A short link works the robot's foot: it joins a motor-driven crank to the heel. Both ends sit in forks with a gap of 12.4 mm, on 8 mm steel pins that are fixed in the forks. The pin centres are 83.2 mm apart.

At the crank, the floor of the fork is 9 mm from the pin's centre. The heel end has more room.

When the robot rises on its toes or stumbles, the link sees 2.0 kN, in push as well as pull. With every step the crank swings up to 28° each way and the foot 20°, so the ends must turn freely without greasing by the user. Dust is likely, water is not. We need 20 a year.

Swinging under load with no greasing points to lined bushes rather than bare aluminium on steel. I use steel-backed PTFE composite bushes, 8 x 10 x 12. At 2,000 / (8 × 12) = 21 MPa they are lightly loaded.

The bush length sets the rod's thickness at 12 mm, which leaves 0.2 mm on each side in the fork. The eyes are 16 mm across: 3 mm of metal round each bush, and 1 mm of clearance to the floor of the crank's fork.

Stress in the eye is 2,000 / (2 × 3 × 12) = 28 MPa, and in the 7 mm wide stem 2,000 / (7 × 12) = 24 MPa. The stem would buckle only at about 30 kN. 6061 would carry this too; 7075 adds reserve against fatigue at the eyes and costs little on so small a piece.

It is milled flat from plate, with 6 mm fillets where the stem meets the eyes.

The model, in FreeCAD:

```python
"""Pushrod."""

import math
import FreeCAD as App
import Part
from FreeCAD import Vector

PASTERN = 205
PASTERN_LEAN = 14
X = Vector(1, 0, 0)

FOOT_DRIVE_Z = -131
CRANK = 46
ROD_X = (82, 94)
ROD_EYE = 8
HEEL_PIN = (63, 8)
ROD_BUSH = 10
HEEL = App.Rotation(X, -PASTERN_LEAN).multVec(Vector(0, *HEEL_PIN))
ROD = Vector(0, CRANK, PASTERN + FOOT_DRIVE_Z) - HEEL          # from the heel to the crank

length = ROD.Length
width = ROD_X[1] - ROD_X[0]
half_web = 3.5
radius = 6

# centre of the fillet between the upper eye and the web: (side, -drop)
side = half_web + radius
drop = math.sqrt((ROD_EYE + radius) ** 2 - side ** 2)
half = math.atan2(drop, side) / 2
ratio = ROD_EYE / (ROD_EYE + radius)

# each fillet runs from the eye through its middle to the web
eye = (side * ratio, -drop * ratio)
middle = (side - radius * math.cos(half), -drop + radius * math.sin(half))
web = (half_web, -drop)


def upper(point, sign):
    return Vector(ROD_X[0], sign * point[0], point[1])


def lower(point, sign):
    return Vector(ROD_X[0], sign * point[0], -length - point[1])


top = (0, ROD_EYE)
edges = [
    Part.Arc(upper(eye, -1), upper(top, 1), upper(eye, 1)),
    Part.Arc(upper(eye, 1), upper(middle, 1), upper(web, 1)),
    Part.LineSegment(upper(web, 1), lower(web, 1)),
    Part.Arc(lower(web, 1), lower(middle, 1), lower(eye, 1)),
    Part.Arc(lower(eye, 1), lower(top, 1), lower(eye, -1)),
    Part.Arc(lower(eye, -1), lower(middle, -1), lower(web, -1)),
    Part.LineSegment(lower(web, -1), upper(web, -1)),
    Part.Arc(upper(web, -1), upper(middle, -1), upper(eye, -1)),
]
profile = Part.Face(Part.Wire([edge.toShape() for edge in edges]))
piece = profile.extrude(X * width)
for z in (0, -length):
    piece = piece.cut(Part.makeCylinder(ROD_BUSH / 2, width, Vector(ROD_X[0], 0, z), X))

result = piece
Part.show(result)
```
